Between the hull and the lid of a robot that is hosed down, a 15 mm shaft comes out with its axis 15.9 mm above the hull's rim, and it may lie a few tenths of a millimetre off centre. This part fills the opening: it stands on the rim, flush with its inner edge, over two M4 holes 17.5 mm either side of the axis and 6 mm from that edge, and gives the 21 mm lip of a V-ring on the shaft a face to run on. The lid's wall, 9 to 11 mm from the same edge, drops over it with a notch of 25.5 mm radius that must keep 3.5 mm all round for foam. The yearly number is 200.

The V-ring seals on a face and not on a bore, so the shaft may wander. The hole is therefore 17 mm, which leaves 1 mm all round.

The running face must lie outside the lid's wall, whose outer side is 11 mm from the rim's edge. A 12 mm plate puts it 1 mm beyond. The M4 holes then fall in the middle of the thickness.

The head is round, with 22 mm radius, and the sides drop straight to the rim. That leaves the 3.5 mm for the foam, and a smooth arch lets the foam follow without a corner that could leak.

The outline and the hole are laser-cut from 6061-T6 plate. Two M4 threads, 10 mm deep, come up from below, so the screws go in from inside the hull and no head breaks the sealed face.

CAD program (OpenSCAD, mm):

```openscad
// Seal block.
//
// The V-ring's lip runs on its outer face, and lets the shaft lie off centre.
//
// The origin is on the hole's axis, in the face that is flush with the rim's
// inner edge; Y points up, Z out of the hull, and the rim is at Y = -15.9.

$fn = 96;

PITCH = 0.7;  // ISO coarse thread, M4
TUB_TOP = 166;
RAIL_Z = 125;
SEAL_SHAFT = 15;
PIVOT_Z = RAIL_Z;
ARM_ANGLE = 22;
CASE = 152;
MOTOR_Z = PIVOT_Z + CASE * sin(ARM_ANGLE);
ARCH_R = 22;
ARCH_T = 12;
ARCH_SCREW = 17.5;
ARCH_TAP = 10;
eps = 0.01;

function drill_point(d) = d / 2 / tan(59);

// A blind hole down from the origin, with the drill's point.
module drilled(d, depth) {
    rotate_extrude()
        polygon([
            [0, eps],
            [0, -depth - drill_point(d)],
            [d / 2, -depth],
            [d / 2, eps]
        ]);
}

// A blind thread down from the origin; the core hole runs three pitches on.
module tapped(d, depth, pitch = PITCH) {
    translate([0, 0, -depth])
        cylinder(d = d, h = depth + eps);
    drilled(round((d - pitch) * 20) / 20, depth + 3 * pitch);
}

// A round-headed outline about the origin, reaching down by height.
module arch(radius, height) {
    circle(radius);
    translate([-radius, -height])
        square([2 * radius, height]);
}

module seal_block() {
    difference() {
        linear_extrude(ARCH_T)
            difference() {
                arch(ARCH_R, ARCH_R);
                translate([-2 * ARCH_R, TUB_TOP - MOTOR_Z - 2 * ARCH_R])
                    square([4 * ARCH_R, 2 * ARCH_R]);
                circle(SEAL_SHAFT / 2 + 1);
            }
        for (x = [-ARCH_SCREW, ARCH_SCREW])
            translate([x, TUB_TOP - MOTOR_Z, ARCH_T / 2])
                rotate([90, 0, 0])
                    tapped(4, ARCH_TAP);
    }
}

seal_block();
```
